A small toy drone is switched on by a press on its sloping back, and this piece passes the press down to a switch on the circuit board; 200,000 are needed a year. With heights above the tip of the switch's 2.2 mm plunger, the shell's sleeve begins at 5.4 mm and has a 5.2 mm bore, with a slot 1.5 mm wide to the left and right whose roof is at 6.7 mm, while the shell's outer face is at about 8.4 mm on the axis and slopes down 14° toward the tail. The switch clicks at 4 N after 0.15 mm and springs back, and the piece must stay in when the drone lies on its back, keep its top in line with the slope and be easy to find with a fingertip.

The top follows a slope, so the button must not turn, and it must not drop out either. Two keys do both jobs. They are 1.1 mm wide, measure 6.8 mm over their ends and run in the sleeve's slots. Their tops are at 6.3 mm, so the button can rise 0.4 mm before they meet the slots' roofs. The two keys are alike, so the button also goes in back to front, and its rear edge then stands 1.2 mm proud: it must be fitted with the groove toward the nose.

The round body is about 4.8 mm across, which leaves 0.2 mm all round in the bore. A stem 5.4 mm long stands on the plunger. It narrows from 2.6 to 2.4 mm, and 4 N over the plunger's face is only 1.1 MPa.

Moulded ABS gives a clean visible face and holds these small gaps. The mould parts under the keys, so it needs no slide. The top is flush with the shell, and a shallow dimple would be too faint to guide the finger: only about 1 mm across and 0.1 mm deep, with half of it lost in the short, 0.2 mm deep groove toward the nose. So the top carries a round pip 1.5 mm across and 0.5 mm high, the size of a braille dot, centred 1 mm behind the axis, where it clears the groove.

The model, in CadQuery:

```python
"""Power button. Stands on the switch, whose spring returns it; two keys keep it in the shell and its top in line with the back.
Drawn in its place in the drone: the tip of the switch's plunger is at (0, 30.4, 29.6), z points up and the nose lies toward -y."""

import math
import cadquery as cq

WALL = 0.9
DRAFT, RIB_DRAFT = 1.0, 0.55
BACK = [(-59, 14.6, 11.8, 42.4, 43.4), (-48, 14.8, 12.0, 44.1, 45.4), (-36, 15.0, 11.6, 44.7, 46.2), (-24, 15.1, 11.2, 44.5, 46.2), (-11, 15.1, 11.2, 43.3, 45.1),
        (2, 15.1, 11.2, 41.6, 43.4), (16, 15.1, 11.0, 39.2, 41.0), (30, 15.1, 10.2, 36.3, 38.1), (43, 15.0, 9.1, 32.8, 34.3), (57, 14.8, 7.8, 27.9, 29.0)]
BACK_BASE_Z = 21.0
BUTTON_Y, BUTTON_D, BUTTON_GAP = 30.4, 5.2, 0.2  # the gap round the button is the ring of a power symbol, and the groove is its stroke
BUTTON_Z = 35.0
BUTTON_KEY = 1.1
BOARD_T = 0.8
FLIGHT_Z = 26.3
FLIGHT_TOP = FLIGHT_Z + BOARD_T
SWITCH_H = 2.5


def tan(degrees):
    return math.tan(math.radians(degrees))


def post(x, y, z0, z1, d, draft):
    """A round post, d across at z0, that narrows toward z1 (above or below) by the draft."""
    h = abs(z1 - z0)
    return cq.Workplane(obj=cq.Solid.makeCone(d / 2, d / 2 - h * tan(draft), h, cq.Vector(x, y, z0), cq.Vector(0, 0, z1 - z0)))


def back_section(y, half, crease_x, crease_z, crown_z):
    """Two bowed flanks and a crowned back between two creases."""
    high = crease_z - BACK_BASE_Z
    flank = [(half, BACK_BASE_Z), (half - 0.2, BACK_BASE_Z + 0.42 * high), (half - 0.4, BACK_BASE_Z + 0.52 * high), (crease_x, crease_z)]
    left = [cq.Vector(x, y, z) for x, z in flank]
    right = [cq.Vector(-x, y, z) for x, z in flank[::-1]]
    return cq.Wire.assembleEdges([
        cq.Edge.makeBezier(left),
        cq.Edge.makeThreePointArc(left[-1], cq.Vector(0, y, crown_z), right[0]),
        cq.Edge.makeBezier(right),
        cq.Edge.makeLine(right[-1], left[0]),
    ])


def fuselage():
    """The back from nose to tail."""
    return cq.Workplane(obj=cq.Solid.makeLoft([back_section(*row) for row in BACK]))


keys = cq.Workplane("XY", origin=(0, BUTTON_Y, BUTTON_Z)).box(BUTTON_D + 2 * 0.8, BUTTON_KEY, WALL, centered=(True, True, False))

# pip for the fingertip: 1.5 across and 0.5 high on the slope, 1 behind the axis
pip = cq.Workplane("XY", origin=(0, BUTTON_Y + 0.92, 37.45)).sphere(0.81)

# groove toward the nose
groove = (
    cq.Workplane("YZ")
    .polyline([(BUTTON_Y, 37.8), (BUTTON_Y - 3, 38.5), (BUTTON_Y - 3, 40), (BUTTON_Y, 40)])
    .close()
    .extrude(0.35, both=True)
)

button = (
    post(0, BUTTON_Y, BUTTON_Z, 40, BUTTON_D - 2 * BUTTON_GAP + 0.04, RIB_DRAFT)
    .intersect(fuselage())
    .union(keys)
    .union(post(0, BUTTON_Y, BUTTON_Z, FLIGHT_TOP + SWITCH_H, 2.6, DRAFT))
    .union(pip)
    .cut(groove)
)

result = button
```
